One turn of a rotary table's handwheel moves the table by 4 degrees. This ring turns with the handwheel and shows the minutes of arc.

- It must show single minutes, with marks of 0.3 mm that can be told apart by eye.
- It fits on the handwheel's hub, 35.96 mm across and 16.4 mm long, against a shoulder at the back.
- A fixed vernier ring ends 24.2 mm in front of that shoulder. It is made to this part's outside diameter and read at the joint. The two must not touch.
- In front of the hub, a shaft nut 25 mm across turns inside the ring.
- The operator sets zero with the fingers at any position, then fixes it.
- With the unit lying flat, the machine table is 48 mm from the axis.
- Chips, oil and coolant reach it.
- Production is 1,500 a year.

Four degrees are 240 minutes, so the ring carries 240 marks. At 69 mm diameter they lie π × 69 / 240 = 0.90 mm apart, which leaves 0.6 mm between marks of 0.3 mm. Fives and tens are longer, 5 and 6.5 mm against 3.5 mm, for counting at a glance. Lying flat, the ring still clears the machine table by 13.5 mm.

Without figures the 24 tens look alike, and after part of a turn the operator can't tell which one was zero or how many minutes have passed. So the tens are engraved 0, 10, 20 and so on to 230, in figures 3 mm high. They stand in the 5.5 mm between the longest marks and the groove, and the widest take 5.9 mm of the 9 mm from ten to ten. They read upright from the handwheel and count up as it turns clockwise.

It is 24 mm long, which leaves 0.2 mm to the vernier. The back 16.4 mm bears on the hub in a 36 mm bore, and the front 7.6 mm reaches over the shaft nut.

A radial hole for an M5 set screw lies 17 mm from the scale's edge, over the hub and behind the marks. With it slack, the fingers turn the ring by 192 straight cuts round its back edge. A shallow groove runs round the middle.

Turned from free-cutting steel, the dial is engraved 0.2 mm deep and plated in satin chrome against rust and glare.

The model, in build123d:

```python
"""Dial. z runs from the scale's edge, next to the vernier ring, to the back, which meets the hub's shoulder at z = 24."""

from build123d import *

EDGE = 0.5
TICK_W, TICK_DEEP = 0.3, 0.2
SET_SCREW = 5
DIAL_D = 69
DIAL_L = 24
DIAL_SEAM, DIAL_SCREW_Z, DIAL_KNURL, KNURL_TEETH, DIAL_SCREW_ANGLE = 12, 17, 20, 192, 72
DIAL_TICKS = 240
FIGURE_W, FIGURE_H, FIGURE_STEP, FIGURE_Z = 1.6, 3, 3.6, 9.25  # the step from digit to digit is in degrees
STROKES = "13971", "28", "796413", "7964631", "74693", "974631", "971364", "793", "4697136", "647931"  # of 0 to 9, between points that lie like a calculator's keys
HUB_D = 36
UP = (Align.CENTER, Align.CENTER, Align.MIN)
CUT = Mode.SUBTRACT


def radial(r, angle, z):
    """A place on a cylinder, with its z pointing outward."""
    return Rot(0, 0, angle) * Pos(r, 0, z) * Rot(0, 90, 0)


def half_section(*corners):
    """The section of a turned piece, from corners (diameter, z) or (diameter, z, chamfer); a negative chamfer is a radius."""
    with BuildSketch(Plane.XZ) as section:
        Polygon(*[(d / 2, z) for d, z, *_ in corners], align=None)
        for d, z, size in (c for c in corners if len(c) == 3):
            corner = section.vertices().sort_by_distance((d / 2, z, 0))[0]
            chamfer(corner, size) if size > 0 else fillet(corner, -size)
    return section.sketch


def rod(d, z0, z1, mode=Mode.ADD):
    with Locations((0, 0, z0)):
        Cylinder(d / 2, z1 - z0, align=UP, mode=mode)


def scale_marks(count):
    """Angle and length of each tick of a full circle; fives and tens are longer."""
    return [(360 * k / count, 3.5 + 1.5 * (k % 5 == 0) + 1.5 * (k % 10 == 0)) for k in range(count)]


def knurl_marks():
    return [(360 * k / KNURL_TEETH, DIAL_L - DIAL_KNURL) for k in range(KNURL_TEETH)]


def engrave(d, z, marks):
    vee = Face(Wire.make_polygon([(d / 2 - TICK_DEEP, 0, z), (d / 2 + TICK_DEEP, -TICK_W, z), (d / 2 + TICK_DEEP, TICK_W, z)]))
    add([Solid.extrude(vee.rotate(Axis.Z, angle), (0, 0, length)) for angle, length in marks], mode=CUT)


def figure(digit):
    """The strokes of a digit, as wide as a mark, round its middle."""
    w, h = (FIGURE_W - TICK_W) / 2, (FIGURE_H - TICK_W) / 2
    points = [(w * ((int(key) - 1) % 3 - 1), h * ((int(key) - 1) // 3 - 1)) for key in STROKES[digit]]
    with BuildPart() as strokes:
        for (x0, y0), (x1, y1) in zip(points, points[1:]):
            with Locations(((x0 + x1) / 2, (y0 + y1) / 2)):
                Box(abs(x1 - x0) + TICK_W, abs(y1 - y0) + TICK_W, 2 * TICK_DEEP)
    return strokes.part


def engrave_tens():
    """Their figures read upright from the handwheel and count up as it turns clockwise."""
    digits, places = [figure(digit) for digit in range(10)], []
    for ten in range(0, DIAL_TICKS, 10):
        text = str(ten)
        for k, digit in enumerate(text):
            angle = 360 * ten / DIAL_TICKS - FIGURE_STEP * (k - (len(text) - 1) / 2)
            places.append(radial(DIAL_D / 2, angle, FIGURE_Z) * Rot(0, 0, -90) * digits[int(digit)])
    add(places, mode=CUT)


def dial_section():
    return half_section((HUB_D, 0), (DIAL_D, 0), (DIAL_D, DIAL_SEAM), (DIAL_D - 1, DIAL_SEAM), (DIAL_D - 1, DIAL_SEAM + 1), (DIAL_D, DIAL_SEAM + 1),
                        (DIAL_D, DIAL_L, EDGE), (HUB_D, DIAL_L, EDGE))


with BuildPart() as dial:
    revolve(dial_section(), Axis.Z)
    with Locations(radial(0, DIAL_SCREW_ANGLE, DIAL_SCREW_Z)):
        rod(SET_SCREW, 0, DIAL_D, CUT)
    engrave(DIAL_D, 0, scale_marks(DIAL_TICKS))
    engrave_tens()
    engrave(DIAL_D, DIAL_KNURL, knurl_marks())

result = dial.part
```
